A small walnut cupboard door closes flush in a frame. This is the frame's upright on the side where the door opens. The hinges are on the other upright, and the catch sits on a shelf, so this one carries no door load.

Take the frame's front face and the cupboard floor as datums. The wall beside it has a groove 6 deep, from 10.9 to 19.1 behind the front face, running full height. The doorway begins 36 from that wall. A drawer slides across above, at 436, and must not touch.

Two cross rails, 20 high and 19 thick, join at the very top and bottom of the frame. Their tenons are 6 thick, 18 long and as high as the rails, central in the thickness. Make 100 a year.

It is a show piece with almost no load, so the joints settle it. I use walnut, grain upright, 19 thick to lie flush with the rails on both faces. It is 435 long, which leaves 1 mm under the drawer.

The wall-side edge is rebated from the front, leaving a tongue 8 thick and 5.5 long at the back. It fills the wall's groove, and the 36 of visible face closes against the wall and hides it.

The two mortises are routed into the doorway edge, 6.2 wide and 19 deep, which leaves 17 of the face width behind them. They are open at the stile's ends, so the tenons can keep their full height. At the other end each runs 3 past the tenon, so that the cutter's round end clears its square corner. That leaves a small slot, seen only when the door is open.

CAD program (FreeCAD, mm):

```python
"""Catch stile, lying on its front face (z = 0) with its height along X.

x = 0 is at mid-height, 217.5 above the cupboard floor; y = 0 is the doorway edge.
"""

import FreeCAD as App
import Part
from FreeCAD import Vector

FIT = 0.2  # glue room in a joint
T = 16
LOW_H = 165
MIDDLE_H = 147
UPPER_H = 130
APRON_H = 38
SHORT_RAILS = [LOW_H, LOW_H + T + MIDDLE_H]  # undersides
LONG_RAIL = SHORT_RAILS[1] + T + UPPER_H
APRON = LONG_RAIL - APRON_H
TRENCH = 6
TONGUE = 8
END_ROOM = 0.5  # left at a sawn end
HOUSED = TRENCH - END_ROOM
TENON_T = 6
MORTISE_L = 19
MORTISE_R = 3
STILE_W, SILL_H, FRAME_T = 36, 20, 19
FRAME_H = APRON - 2 * END_ROOM

# Rebated section, with the tongue along the top
section = [
    (0, 0),
    (STILE_W, 0),
    (STILE_W, FRAME_T - TONGUE),
    (STILE_W + HOUSED, FRAME_T - TONGUE),
    (STILE_W + HOUSED, FRAME_T),
    (0, FRAME_T),
    (0, 0),
]
outline = Part.makePolygon([Vector(-FRAME_H / 2, y, z) for y, z in section])
stile = Part.Face(outline).extrude(Vector(FRAME_H, 0, 0))

# Mortises in the edge, open at the ends of the stile
mortise = Part.makeBox(
    SILL_H + 2 * MORTISE_R,
    MORTISE_L,
    TENON_T + FIT,
    Vector(FRAME_H / 2 - SILL_H - MORTISE_R, 0, (FRAME_T - TENON_T - FIT) / 2),
)
inner_edges = [
    e for e in mortise.Edges
    if e.BoundBox.YLength > MORTISE_L / 2
    and e.BoundBox.XMax < mortise.BoundBox.Center.x
]
mortise = mortise.makeFillet(MORTISE_R, inner_edges)

result = stile.cut(mortise).cut(mortise.mirror(Vector(0, 0, 0), Vector(1, 0, 0)))
Part.show(result)
```
